- Carries the front one of three load cells that weigh a drone's liquid tank.
- Datum: centre of the front beam's section, at the frame's middle. x aft, y sideways, z up.
- Beam: its aft face is at x 25 and its top at z 32. Two M4 threads in the aft face at z 8, y −26 and −50.
- Load cell: lies across the frame on a plane through x 47, z 53.5 that rises 17° toward the rear. Its foot is 7 mm thick and held by two M4 × 12 screws at y −31 and −45. The foot is 16 mm wide.
- The tank presses on the cell at y 0, with up to 240 N.
- The seat must not yield, or the weight reading drifts.
- Splashes of fertiliser.
- 30,000 a year.

Two flat faces at a fixed angle make this a bent strip. At 30,000 a year a progressive die pierces, bends and cuts it off.

The load acts 22 mm from the beam's face and 38 mm to one side of the screws, so the shelf is bent by 5.3 N m and twisted by 9.1 N m. With a section 44 × 4 mm, the combined stress is about 85 MPa, two fifths of the 210 MPa or so at which stainless steel 304 yields. Steel also bends less than aluminium of the same thickness, and it holds the cell's M4 threads in 4 mm, so no nuts are needed below.

The upright flange is about 55 mm tall. It lies flat on the beam up to the beam's top, and its last 15 mm stand free above that. The shelf is 35 mm long and follows the cell's 17° slope. The bend has a 4 mm inside radius, equal to the thickness, which 304 takes without cracking. It springs back more than mild steel, so the die bends it a little past its angle.

Zinc-plated mild steel would be stronger for its price, but it does not last here: fertiliser with ammonium salts dissolves the zinc, and then the steel rusts under the cell and in its threads. The stainless strip needs no plating. Threadlocker on all four screws keeps them from galling in the bracket's stainless threads, and the splashes out of the beam's aluminium ones.

The model, in FreeCAD:

```python
"""Load cell bracket, bent from stainless steel 304."""

import math
import FreeCAD as App
import Part
from FreeCAD import Vector

DRAFT = 1.5
CLEAR = {3: 3.4, 4: 4.5, 5: 5.5, 6: 6.6}
FRAME_Z, FRAME_PITCH = 525, 5  # the cross beams' tops rise toward the nose
BEAM_X, BEAM_Z = 285, 95  # cross beams from the middle of the frame
CROSS_L = 370
CROSS_W = 50
SIDE_W = 30
SIDE_H = 70
SIDE_WEB = 2
SIDE_RAKE = 17  # slope of the side beams against the cross beams' tops
SIDE_Y = CROSS_L / 2 - SIDE_WEB + SIDE_W / 2
CELL_H = 30
CELL_BOLTS = (-45, -31)
FRONT_CELL_X = -247
SIDES = (1, -1)


def cos(angle):
    return math.cos(math.radians(angle))


def tan(angle):
    return math.tan(math.radians(angle))


def pos(x, y, z):
    return App.Placement(Vector(x, y, z), App.Rotation())


def rot(axis, angle):
    return App.Placement(Vector(0, 0, 0), App.Rotation(axis, angle))


def point(place, *xyz):
    return place.multVec(Vector(*xyz))


def way(place, *xyz):
    return place.Rotation.multVec(Vector(*xyz))


X, Y, Z = Vector(1, 0, 0), Vector(0, 1, 0), Vector(0, 0, 1)
FRAME = pos(0, 0, FRAME_Z) * rot(Y, FRAME_PITCH)
FRONT = FRAME * pos(-BEAM_X, 0, -BEAM_Z)
SLOPE = SIDE_RAKE - FRAME_PITCH


def shoulder(x, y):
    """Height of the tank's underside where it overhangs the frame; it falls toward the middle for draft."""
    return FRAME_Z + x * tan(SLOPE) + (SIDE_H / 2 + CELL_H) / cos(SLOPE) - (SIDE_Y - abs(y)) * tan(DRAFT)


FRONT_CELL = pos(FRONT_CELL_X, 0, shoulder(FRONT_CELL_X, 0)) * rot(Y, -SLOPE) * pos(0, 0, -CELL_H) * rot(Z, 90)
SHELF_T, SHELF_W, SHELF_Y, SHELF_LIP, SHELF_FOOT = 4, 44, sum(CELL_BOLTS) / 2, 12, -8  # bracket of the front load cell
SHELF_BOLTS = [(SHELF_Y + s * 12, 8) for s in SIDES]
CELL_ON_BEAM = FRONT.inverse() * FRONT_CELL


def outline(points, y):
    """A closed outline through corners (x, z) at the given y."""
    corners = [Vector(x, y, z) for x, z in points]
    return Part.Face(Part.makePolygon(corners + corners[:1]))


def round_bend(shape, x, z, radius):
    """Round the edge that runs across the bracket at (x, z)."""
    middle = Vector(x, SHELF_Y, z)
    edges = [e for e in shape.Edges if e.CenterOfMass.distanceToPoint(middle) < 0.01]
    return shape.makeFillet(radius, edges)


def bore(at, normal, d, depth):
    """A hole down from the face; it starts a little above, for faces that slope."""
    return Part.makeCylinder(d / 2, depth + 1, at + normal, normal * -1)


def shelf_path():
    """The side of the front load cell's bracket that faces beam and cell: foot, corner, lip."""
    seat, along = CELL_ON_BEAM.Base, way(CELL_ON_BEAM, 0, -1, 0)
    corner = seat + along * ((CROSS_W / 2 - seat.x) / along.x)
    return Vector(CROSS_W / 2, 0, SHELF_FOOT), corner, seat + along * SHELF_LIP


foot, corner, lip = shelf_path()
under = way(CELL_ON_BEAM, 0, 0, -SHELF_T)
inner_x, inner_z = corner.x + SHELF_T, corner.z - SHELF_T * tan((90 - SIDE_RAKE) / 2)

profile = outline([(foot.x, foot.z), (corner.x, corner.z), (lip.x, lip.z), (lip.x + under.x, lip.z + under.z),
                   (inner_x, inner_z), (foot.x + SHELF_T, foot.z)], SHELF_Y - SHELF_W / 2)
bracket = profile.extrude(Vector(0, SHELF_W, 0))
bracket = round_bend(bracket, corner.x, corner.z, 2 * SHELF_T)
bracket = round_bend(bracket, inner_x, inner_z, SHELF_T)

holes = [bore(Vector(CROSS_W / 2 + SHELF_T, y, z), X, CLEAR[4], SHELF_T + 1) for y, z in SHELF_BOLTS]
holes += [bore(point(CELL_ON_BEAM, x, 0, 0), way(CELL_ON_BEAM, 0, 0, 1), 4, SHELF_T + 1) for x in CELL_BOLTS]

result = bracket.cut(holes)
Part.show(result)
```
